- A driven wheel carries two plate sprockets side by side. One of these spaces the first from the hub, and another spaces the second from the first.
- Datum: the hub's outer face. The sprockets are 5.3 mm thick, with their middle planes at 15.65 and 33.95 mm.
- Hub: a recess 3 mm deep, bored in one with the bearing's press seat to between 46.95 and 46.975 mm, with a bearing at its bottom, and four M6 threads on a 61 mm circle.
- Sprockets: 47 mm bore and the same four holes. They must run true to the wheel.
- Long M6 screws, at about 8 kN each, clamp the stack.
- A circlip and pin inside need 32 mm.
- The chains' plates come in to 83 mm diameter.
- Load: 52 N m, with 1.1 kN of chain pull.
- 1,600 a year.

Both gaps come to 13 mm: from the hub to the first sprocket, and between the sprockets. One piece therefore serves both places.

The body is a ring 74 mm across and 13 mm long, with 4.5 mm to the chain's plates. At each end a 46.94 mm spigot stands out 2.5 mm. It centres the ring in the hub's recess, 0.5 mm short of the bearing, and the sprocket on the ring. The tightest recess leaves it only 0.01 mm, so the spigot may be turned up to 0.02 mm smaller, but no larger. Two spigots meet inside one sprocket's 5.3 mm and still leave 0.3 mm, so they never keep the stack from closing.

Torque passes by friction: 32 kN at 0.15 on a 30.5 mm radius holds 146 N m against 52. The 6.6 mm holes therefore need no close fit.

With loads this low aluminium is enough, and it saves weight on the wheel. The ring is turned from tube, with a 40 mm bore, and drilled.

The model, in build123d:

```python
"""Sprocket carrier."""

import math
from collections import namedtuple
from build123d import *

BOTH = (-1, 1)
LEAD_IN = 0.5
CLEAR = {3: 3.2, 4: 4.5, 5: 5.5, 6: 6.6, 8: 9, 10: 11}
Bearing = namedtuple("Bearing", "bore outside width")
AISLE_BEARING = Bearing(25, 47, 12)  # 6005
Chain = namedtuple("Chain", "pitch roller inside link width plate pin tooth")
AISLE_CHAIN = Chain(9.525, 6.35, 5.72, 8.53, 13.5, 8.2, 3.28, 5.3)  # ISO 606 06B-1
Sprocket = namedtuple("Sprocket", "chain teeth bore hub length rows")
AISLE_PINION = Sprocket(AISLE_CHAIN, 15, 14, 34, 23.6, 2)
SPIGOT_PLAY = 0.06
RING_D = 74
RING_BORE = 40
RING_BOLTS = 61
RING_SPIGOT_L = 2.5
RING_L = AISLE_PINION.length - 2 * AISLE_CHAIN.tooth


def grid(across, up, centre=(0, 0)):
    return [(centre[0] + a * across / 2, centre[1] + b * up / 2) for a in BOTH for b in BOTH]


def bolt_circle(d, centre=(0, 0)):
    return grid(d / math.sqrt(2), d / math.sqrt(2), centre)


def outline(points, plane=Plane.XY):
    with BuildSketch(plane, mode=Mode.PRIVATE) as sketch:
        with BuildLine():
            Polyline(*points, close=True)
        make_face()
    return sketch.sketch


def half_section(points):
    """Half a turned piece, from (diameter, z) corners."""
    return outline([(d / 2, z) for d, z in points], Plane.XZ)


def round_side(d, low, high, edge=LEAD_IN):
    """An outside diameter with both ends chamfered."""
    return [(d - 2 * edge, low), (d, low + edge), (d, high - edge), (d - 2 * edge, high)]


def bore_side(d, low, high):
    """A bore with a lead-in at both mouths."""
    return [(d + 2 * LEAD_IN, low), (d, low + LEAD_IN), (d, high - LEAD_IN), (d + 2 * LEAD_IN, high)]


def turned(outside, inside=None):
    """The section between an outside and an inside profile, both listed with z rising."""
    return half_section(outside + (inside or [(0, outside[0][1]), (0, outside[-1][1])])[::-1])


CARRIER = (RING_L, 0)


def carrier_profiles(length, behind):
    low, high, spigot = -behind - RING_SPIGOT_L, length + RING_SPIGOT_L, AISLE_BEARING.outside - SPIGOT_PLAY
    pilot = round_side(spigot, low, high, 0.3)
    return [*pilot[:2], (spigot, 0), *round_side(RING_D, 0, length), (spigot, length), *pilot[2:]], bore_side(RING_BORE, low, high)


size = CARRIER

with BuildPart() as ring:
    revolve(turned(*carrier_profiles(*size)))
    with Locations(bolt_circle(RING_BOLTS)):
        Hole(CLEAR[6] / 2)

result = ring.part
```
